A small suction fan has seven open blades on a disc, and air slips over their tops. Close them with a ring that turns with the wheel.

From the fan's axis and the plane of the blade tops:
- The blades are ABS and run from a radius of 11.5 to 28.6, just inside the disc's rim at 29. Along their flat tops stand ridges 0.5 wide and 0.3 high, which melt down in ultrasonic welding.
- Each has a stud, 1 mm in diameter and 1 mm high, on a radius of 20; the seven are evenly spaced.
- The fixed cover's underside is 1.8 above the blades. The cover is 1.5 thick and has an inlet hole 26 in diameter. Nothing may touch it.

Speed is 13,000 rpm, with up to 550 Pa across the fan and about 4 l/s through it. The air is filtered. Balance matters. Yearly need: 50,000.

Leakage is the point here: air that has passed the blades wants to flow back over the ring to the inlet. A collar 2.8 mm high therefore stands up into the cover's hole. It leaves a gap of 0.6 to 0.7 mm all round, enough to run free.

The ring is 58 mm across and 1.1 thick, which leaves 0.7 mm under the cover. The inlet is 22.4 wide, just inside the blades' inner ends, and its lower edge is rounded by 0.8 where the air turns outward.

At the rim the speed is 39.5 m/s, so the stress is about 1,050 × 39.5² = 1.6 MPa. ABS carries that easily, and it welds ultrasonically to the ABS blades without screws that would upset the balance. Seven holes of 1.1 mm fit over the studs and centre the ring for welding. Injection moulding gives every piece the same round shape.

The model, in CadQuery:

```python
"""Impeller shroud. The fan's axis is z, and the plane of the blade tops lies at z = 51.6."""

import math
import cadquery as cq

impeller_d = 58
blades = 7
impeller_z = 45
blade_h = 5.4


def polar(r, angle):
    return (r * math.cos(math.radians(angle)), r * math.sin(math.radians(angle)))


shroud_studs = [polar(20, -24 + 360 * k / blades) for k in range(blades)]  # they place the shroud for welding


def make_impeller_shroud():
    low = impeller_z + 1.2 + blade_h
    shroud = (
        cq.Workplane("XZ")
        .polyline([(11.2, low), (impeller_d / 2, low), (impeller_d / 2, low + 1.1), (12.4, low + 1.1), (12.3, low + 2.8), (11.2, low + 2.8)])
        .close()
        .revolve(360, (0, 0, 0), (0, 1, 0))
        .faces("<Z")
        .edges(cq.selectors.RadiusNthSelector(0))
        .fillet(0.8)
    )
    holes = cq.Workplane("XY", origin=(0, 0, low)).pushPoints(shroud_studs).circle(1.1 / 2).extrude(1.1)
    return shroud.cut(holes)


result = make_impeller_shroud()
```
